A belt turns the ball screw nut that lifts a robot's tool shaft; please design the wheel on the nut.

Datum: the nut's end face. The nut's core is 43.5 mm across and stands 11 mm out of its fixed flange. Screw heads 2.2 mm high lie on that flange, beginning 28 mm from the axis. The face has four M4 threads on 33 mm. A 20 mm shaft passes through the middle without touching.

The belt is HTD 3M, 9 mm wide, and runs from 3 mm in front of the face to 6 mm behind it. Flanges on the 40-tooth motor pinion guide it. The nut must turn at two thirds of motor speed. Another wheel runs 5 mm in front of the face.

Peak torque is 1.4 N m at up to 3,300 rpm. We need 40 a year.

Two thirds of motor speed with a 40-tooth pinion means 60 teeth, 56.5 mm across. The peak belt pull is 1.4 / 0.0286 = 49 N, so strength isn't the difficulty; room is.

The wheel is a cup pushed over the nut's core. The 43.5 mm bore centres it and leaves 5 mm of metal under the teeth. A 4 mm web lies on the nut's face and stays 1 mm clear of the wheel in front. Four countersunk M4 screws hold it without standing proud. The 22 mm hole leaves 1 mm round the shaft.

It is 11 mm wide, 1 mm more than the belt on each side. Its back edge ends 4 mm from the fixed flange and so clears the screw heads there. It needs no flanges, since the pinion guides the belt.

For 40 a year it is bored and parted from toothed aluminium bar, which saves cutting teeth.

CAD program (FreeCAD, mm):

```python
"""Lift pulley."""

import math

import FreeCAD as App
import Part
from FreeCAD import Vector

CLEARANCE = {3: 3.4, 4: 4.5, 5: 5.5, 6: 6.6, 8: 9}
SUNK_HEAD = 2.24  # ISO 10642 head, in diameters
LEAD_IN = 0.5
UP, DOWN = Vector(0, 0, 1), Vector(0, 0, -1)


def polar(r, angle):
    return Vector(r * math.cos(math.radians(angle)), r * math.sin(math.radians(angle)), 0)


def circle_of(pcd, count, start=0):
    return [polar(pcd / 2, start + 360 * k / count) for k in range(count)]


def level(points, z):
    return [Vector(p.x, p.y, z) for p in points]


SPLINE_NUT_CORE = 43.5
NUT_FACE_BOLTS = circle_of(33, 4)
BELT_PITCH = 3
BELT_CORD = 0.38
GROOVE_R, GROOVE_DEPTH, GROOVE_FLARE, TOOTH_TIP_R = 0.91, 1.28, 15, 0.3  # ISO 13050 H3M
LIFT_BELT = (40, 60, 435)
WHEEL_T, WHEEL_WEB, WHEEL_BORE = 11, 4, 22


def pulley_d(teeth):
    return round(teeth * BELT_PITCH / math.pi - 2 * BELT_CORD, 2)


NUT_WHEEL_HOLES = level(NUT_FACE_BOLTS, WHEEL_WEB)


def bore(d, z0, z1):
    return Part.makeCylinder(d / 2, z1 - z0, Vector(0, 0, z0))


def sunk_hole(d, at, way, depth):
    hole = Part.makeCylinder(CLEARANCE[d] / 2, depth, at, way)
    head = Part.makeCone(SUNK_HEAD * d / 2, d / 2, (SUNK_HEAD - 1) * d / 2, at, way)
    return hole.fuse(head)


def lead_in(d, z, way, size=LEAD_IN):
    """Chamfers the mouth of a seat that opens upward (1) or downward (-1) at z."""
    return Part.makeCone(d / 2 + size, d / 2, size, Vector(0, 0, z), UP * -way)


def pulley_section(teeth):
    """Round-bottomed grooves whose flanks flare into rounded tips."""
    r = pulley_d(teeth) / 2
    root = r - GROOVE_DEPTH
    along = polar(1, GROOVE_FLARE)
    normal = polar(1, GROOVE_FLARE + 90)
    flank_start = Vector(root + GROOVE_R, 0, 0) + normal * GROOVE_R

    # The tip radius touches the flank and the outside diameter
    offset = flank_start.dot(normal) + TOOTH_TIP_R
    centre = normal * offset + along * math.sqrt((r - TOOTH_TIP_R) ** 2 - offset ** 2)
    tip_angle = math.degrees(math.atan2(centre.y, centre.x))
    flank_end = centre - normal * TOOTH_TIP_R
    tip_mid = centre + polar(TOOTH_TIP_R, (GROOVE_FLARE - 90 + tip_angle) / 2)
    tip_start = polar(r, tip_angle)

    def mirrored(p):
        return Vector(p.x, -p.y, 0)

    pitch = [
        Part.Arc(mirrored(tip_start), mirrored(tip_mid), mirrored(flank_end)).toShape(),
        Part.LineSegment(mirrored(flank_end), mirrored(flank_start)).toShape(),
        Part.Arc(mirrored(flank_start), Vector(root, 0, 0), flank_start).toShape(),
        Part.LineSegment(flank_start, flank_end).toShape(),
        Part.Arc(flank_end, tip_mid, tip_start).toShape(),
        Part.Arc(tip_start, polar(r, 180 / teeth), polar(r, 360 / teeth - tip_angle)).toShape(),
    ]
    edges = [edge.rotated(Vector(0, 0, 0), UP, 360 * k / teeth) for k in range(teeth) for edge in pitch]
    return Part.Face(Part.Wire(edges))


def toothed(teeth, z0, z1):
    return pulley_section(teeth).translated(Vector(0, 0, z0)).extrude(Vector(0, 0, z1 - z0))


teeth = LIFT_BELT[1]

pulley = toothed(teeth, WHEEL_WEB - WHEEL_T, WHEEL_WEB)
pulley = pulley.cut(bore(SPLINE_NUT_CORE, WHEEL_WEB - WHEEL_T, 0))
pulley = pulley.cut(lead_in(SPLINE_NUT_CORE, WHEEL_WEB - WHEEL_T, -1))
pulley = pulley.cut(bore(WHEEL_BORE, 0, WHEEL_WEB))
for p in NUT_WHEEL_HOLES:
    pulley = pulley.cut(sunk_hole(4, p, DOWN, WHEEL_WEB))

result = pulley.removeSplitter()
Part.show(result)
```
